When a side pod is pushed onto an underwater vehicle, its socket must find a fixed electrical plug, and this part holds that plug on a 10 mm frame plate in flooded sea water. With the plate's mid-plane as zero height, and distances taken aft from the line of two M4 threads that lie 56 and 68 mm out from the hull's axis, the plug faces outward at 23.5 mm aft and zero height, its front 88 mm out; the frame's arm ends 10 mm aft, and beside the plug the plate reaches no further than 57 mm out. The plug is 13 mm across and 16 mm long including a 2 mm front flange, has M3 screws 11 mm above and 12.5 mm below its axis and a 5 mm lead at its back, and the same part turned over serves the other side: 24 a year.

The plug sits beside the plate and across its mid-plane, so the part is a block hung on a foot. Printing in PA12 makes both in one piece without a tool.

- **Block:** 19 wide, 33 high and 16 mm deep. It stands 4 mm clear of the frame's arm, in the space beyond the plate's edge.
- **Seat:** a 13.3 mm bore, 14.3 mm deep, with a chamfered mouth. The remaining 1.7 mm back wall has a 7 mm hole for the lead.
- **Flange screws:** two holes for hot-set M3 inserts, at 11 and 12.5 mm. The uneven spacing lets the plug fit one way round only.
- **Foot:** 4.5 mm thick, flat on the plate. Two M4 screws 12 mm apart stop it from turning when the pod is pushed on.

The foot runs 3 mm into the block's side.

CAD program (build123d, mm):

```python
"""Pod plug holder. Holds a pod's plug on the frame plate, facing outward.

x runs aft and is 1160 on the line of the two M4 threads; y runs out from the hull's axis, and z up from the plate's mid-plane.
"""

from build123d import *

PLAY = 0.3
LEAD_Z = -9.5
POD_X = 1215
NOZZLE_Z = (-2, 46)
NOZZLE_MID = sum(NOZZLE_Z) / 2
LEAD_PLUG = (13, 16)
PLUG_EARS = [(0, -12.5), (0, 11)]
FLANGE_T = 2
LEAD_HOLE_D = 7
POD_PLUG_Y = 88
HOLDER_L, HOLDER_W, HOLDER_H = 16, 19, 33
HOLDER_SCREWS = [(1160, 56), (1160, 68)]
SADDLE_LEAD_X = LEAD_Z - NOZZLE_MID
POD_LEAD_X = POD_X + SADDLE_LEAD_X
FRAME_T = 10
CLEAR = {3: 3.4, 4: 4.5, 5: 5.5, 6: 6.6, 8: 9, 10: 11, 12: 12.5}
INSERT_L = {3: 6, 4: 8, 5: 8}
DOWN = (Align.CENTER, Align.CENTER, Align.MAX)
AFT = (1, 0, 0)
FORE = (-1, 0, 0)
TOP = (0, 0, 1)
STARBOARD = (0, 1, 0)


def at(origin, z=TOP, x=None):
    """A place whose z axis points along z; along the hull, its y axis is up."""
    return Location(Plane(origin, x_dir=x or ((0, z[0], 0) if z in (AFT, FORE) else AFT), z_dir=z))


def drilled(d, depth):
    Cylinder(d / 2, depth, align=DOWN, mode=Mode.SUBTRACT)


def plug_seat():
    """The seat of a lead's plug in its holder, with inserts for its flange; the plug is potted on once the lead is threaded."""
    mouth = (LEAD_PLUG[0] + PLAY) / 2 + 0.3
    drilled(LEAD_PLUG[0] + PLAY, LEAD_PLUG[1] - FLANGE_T + PLAY)
    drilled(LEAD_HOLE_D, HOLDER_L)
    Cone(0, mouth, mouth, align=DOWN, mode=Mode.SUBTRACT)
    with Locations(PLUG_EARS):
        drilled(4, INSERT_L[3] + 1.5)


face, (x, inner) = POD_PLUG_Y - FLANGE_T, HOLDER_SCREWS[0]
with BuildPart() as holder:
    with BuildSketch(Plane.XY.offset(FRAME_T / 2)):
        with Locations((x - 8, inner - 6)):
            RectangleRounded(POD_LEAD_X - HOLDER_W / 2 + 3 - (x - 8), face - (inner - 6), 2, align=(Align.MIN, Align.MIN))
        with Locations(HOLDER_SCREWS):
            Circle(CLEAR[4] / 2, mode=Mode.SUBTRACT)
    extrude(amount=(HOLDER_W - FRAME_T) / 2)
    with Locations(at((POD_LEAD_X, face, 0), STARBOARD, FORE)):
        Box(HOLDER_W, HOLDER_H, HOLDER_L, align=DOWN)
        plug_seat()

result = holder.part
```
